Two of these, end to end, carry a guide rail along the 3,520 mm middle section of a gantry runway.

- Below: the flat top of a steel tube, 250 mm wide, which joining may distort.
- Rail: 34 mm wide, fixed by M8 x 30 screws every 80 mm. The screws reach 13 mm below it. One side must be pressed against a straight edge.
- Guide blocks: up to 27 kN each. Beside the rail their underside is 7.5 mm above the rail's seat.
- A plate on the blocks has its underside 48 mm above that seat. Between plate and tube pass a 50 mm switch and 25 mm cams, with 3 mm between them.
- 48 a year.

Switch, cams and gap add up to 78 mm, and the guide gives 48, so the seat stands 30 mm above the tube. S235 flat bar, 50 mm wide, suits this, as it welds to the beam.

Welding would spoil a finished seat. The bar is therefore welded on first; then the seat is milled and the holes are tapped.

The straight edge is a shoulder left beside the seat: 8 mm wide and 5 mm high. It stays 2.5 mm under the guide blocks.

Half of 3,520 mm gives a length of 1,760 mm, which is exactly 22 screw pitches, so the 80 mm spacing runs on from one piece to the next. The M8 threads are 16 mm deep for 13 mm of screw, and blind, so the bar stays closed toward the beam.

The part in CadQuery (millimetres):

```python
"""Middle rail pad."""

import cadquery as cq

RAIL_W = 34
RAIL_PITCH = 80
RAIL_PAD_W, RAIL_SEAT, SHOULDER = 50, 30, 5
PITCH = {8: 1.25}

length = 1760
edge = -RAIL_PAD_W / 2
shoulder_y = RAIL_W / 2
d, depth = 8, 16

# A flat bar with a milled seat from its edge to the shoulder that a rail or rack is pressed against.
bar = (
    cq.Workplane("YZ")
    .polyline([
        (edge, 0), (edge + RAIL_PAD_W, 0), (edge + RAIL_PAD_W, RAIL_SEAT + SHOULDER),
        (shoulder_y, RAIL_SEAT + SHOULDER), (shoulder_y, RAIL_SEAT), (edge, RAIL_SEAT),
    ])
    .close()
    .extrude(length / 2, both=True)
)

# Blind tapped holes, half a pitch in from the ends
result = (
    bar.copyWorkplane(cq.Workplane("XY", origin=(0, 0, RAIL_SEAT)))
    .rarray(RAIL_PITCH, 1, round(length / RAIL_PITCH), 1)
    .hole(d, depth)
    .rarray(RAIL_PITCH, 1, round(length / RAIL_PITCH), 1)
    .hole(d - PITCH[d], depth + 2 * PITCH[d])
)
```
